- A camera on a field robot tilts by hand against a friction washer, beside an upright tube. This part gives the washer a flat, steady seat on the round tube.
- Datum: the tube's axis is y; z points toward the camera from that axis.
- Tube: 22 mm diameter.
- Clamp screw: M5 along z, through the tube at y = 0.
- Tilt stop: a 4 mm pin parallel to the screw at y = -12.5, which passes through this part into the camera's bracket.
- Washer: rubber, 18 mm across, lying at z = 15. The bracket swings just beyond it, so nothing may stand above z = 15.
- Load: the screw's clamping force, and about 0.5 N m from a 0.2 kg camera on rough ground.
- Sun, dust and dew. Two needed a year.

A flat washer on a round tube would touch along a line and let the camera wobble. The saddle turns the tube's skin into a plane.

I sinter it in PA12: two a year justify no mould, and the hollow underside prints without supports. The underside is cut to the tube's 11 mm radius, so it beds over almost its whole 18 mm width. At the middle 4 mm of plastic is left between tube and washer, loaded only in compression.

In plan it is a slot shape, 18 mm wide like the washer and 35 mm long. The length takes in the stop pin and leaves 2.9 mm of wall outside its hole. The pin passes the washer's edge with 1.5 mm to spare. Holes of 5.5 mm for the screw and 4.2 mm for the pin let both slide in, and together they keep the saddle from turning.

The model, in build123d:

```python
"""Camera saddle."""

import functools
import math
from build123d import *

HOOP_D = 22
CAMERA_SADDLE = 15
TILT_PIN_R = 12.5
TILT_PIN_D = 4
CLEAR = {3: 3.4, 4: 4.5, 5: 5.5, 6: 6.6}
piece = functools.cache


def tan(angle):
    return math.tan(math.radians(angle))


def half_section(points):
    """The half section of a round piece about Z, from (diameter, z) pairs."""
    return Face(Wire.make_polygon([(d / 2, 0, z) for d, z in points]))


class Bore(BasePartObject):
    """A flat-bottomed or through hole down the local -Z, with a lead-in chamfer."""

    def __init__(self, d, depth, lead=0.0):
        mouth = [(d + 2 * lead, 0), (d, -lead)] if lead else [(d, 0)]
        super().__init__(Solid.revolve(half_section([(0, 0), *mouth, (d, -depth), (0, -depth)]), 360, Axis.Z), mode=Mode.SUBTRACT)


@piece
def make_camera_saddle():
    """Seats on the upright, which runs along Y, and gives the tilt clamp a flat face."""
    with BuildPart() as saddle:
        with BuildSketch(Plane.XY.offset(CAMERA_SADDLE)):
            SlotCenterToCenter(2 * TILT_PIN_R - 8, 18, rotation=90)
        extrude(amount=-7.5)
        Cylinder(HOOP_D / 2, 40, rotation=(90, 0, 0), mode=Mode.SUBTRACT)
        Cylinder(CLEAR[5] / 2, 40, mode=Mode.SUBTRACT)
        with Locations((0, -TILT_PIN_R, CAMERA_SADDLE)):
            Bore(TILT_PIN_D + 0.2, 10)
    return saddle.part


cables = []


def lead(d, stations, finish="black rubber", r=None):
    """A cable along straight runs between the stations, with each corner rounded as widely as the runs allow, up to r."""
    names, points = zip(*stations)
    runs = [b - a for a, b in zip(points, points[1:])]
    ways = [run.normalized() for run in runs]
    wants = [0, *(tan(a.get_angle(b) / 2) for a, b in zip(ways, ways[1:])), 0]
    fits = [run.length / max(a + b, 0.001) for run, a, b in zip(runs, wants, wants[1:])]
    through = [(names[0], points[0], ways[0])]
    for k in range(1, len(runs)):
        back = wants[k] * min(r or 5 * d, fits[k - 1], fits[k])
        for spot, way in ((points[k] - ways[k - 1] * back, ways[k - 1]), (points[k] + ways[k] * back, ways[k])):
            if (spot - through[-1][1]).length > 1 and (spot - points[-1]).length > 1:
                through.append((names[k], spot, way))
    through.append((names[-1], points[-1], ways[-1]))
    cables.append({"d": d, "finish": finish, "through": [[name, [round(v, 2) for v in spot], [round(v, 3) for v in way]] for name, spot, way in through]})


result = make_camera_saddle()
```
